Two fast shafts in a robot's wrist each need a distance piece, and one design should serve both. Each shaft is 8 mm in diameter and leaves exactly 13 mm between the parts to be kept apart.

On one shaft these are the inner rings of two 8 × 16 × 5 ball bearings. The rings' faces end at 10.6 mm diameter, and beyond that the piece would rub on parts that stand still. On the other it sits between an 11 mm shim and a gear hub of 16 mm. There nothing clamps it. On the first shaft an M3 screw in the end clamps the stack with about 2 kN, and the length sets how far a bearing spring is squeezed, so it matters to 0.05 mm. Speeds reach 5,500 rpm, in grease. 3,000 pieces a year.

A plain ring turned from C45 bar is enough. The bearing is the tighter of the two places, so it sets the outside: 10.5 mm stays just inside the ring's 10.6 mm face and uses nearly all of it.

The bore is 8.1 mm. The piece slides on by hand, and its 0.05 mm of play a side does no harm, since it centres nothing. Between its broken corners that leaves 29 mm² of end face, on which 2 kN presses with about 70 MPa, well below the steel's yield.

The 13 mm length is the one size to watch. Both ends are faced parallel and held within 0.05 mm. The corners are broken by only 0.1 mm, because a larger chamfer would eat into a wall that is just 1.2 mm thick. Nothing slides on the piece, so it stays unhardened.

The model, in OpenSCAD:

```openscad
// Short spacer.

$fn = 96;

SMALL_BEARING = [8, 16, 5];
SHIM = 0.5;
TWIST_SPLINE_X = 43;
MITRE_BACK = 19.5;
SHAFT_D = SMALL_BEARING[0];
INNER_BEARING_Z = MITRE_BACK + SHIM;
SPACER_Z = INNER_BEARING_Z + SMALL_BEARING[2];
SHORT_SPAN = TWIST_SPLINE_X - SMALL_BEARING[2] - SPACER_Z;

// A turned sleeve along z, with a lead-in on every corner.
module sleeve(outside, inside, length, edge) {
    ro = outside / 2;
    ri = inside / 2;
    rotate_extrude()
        polygon([
            [ri + edge, 0], [ro - edge, 0],
            [ro, edge], [ro, length - edge],
            [ro - edge, length], [ri + edge, length],
            [ri, length - edge], [ri, edge]
        ]);
}

sleeve(outside = 10.5, inside = SHAFT_D + 0.1, length = SHORT_SPAN, edge = 0.1);
```
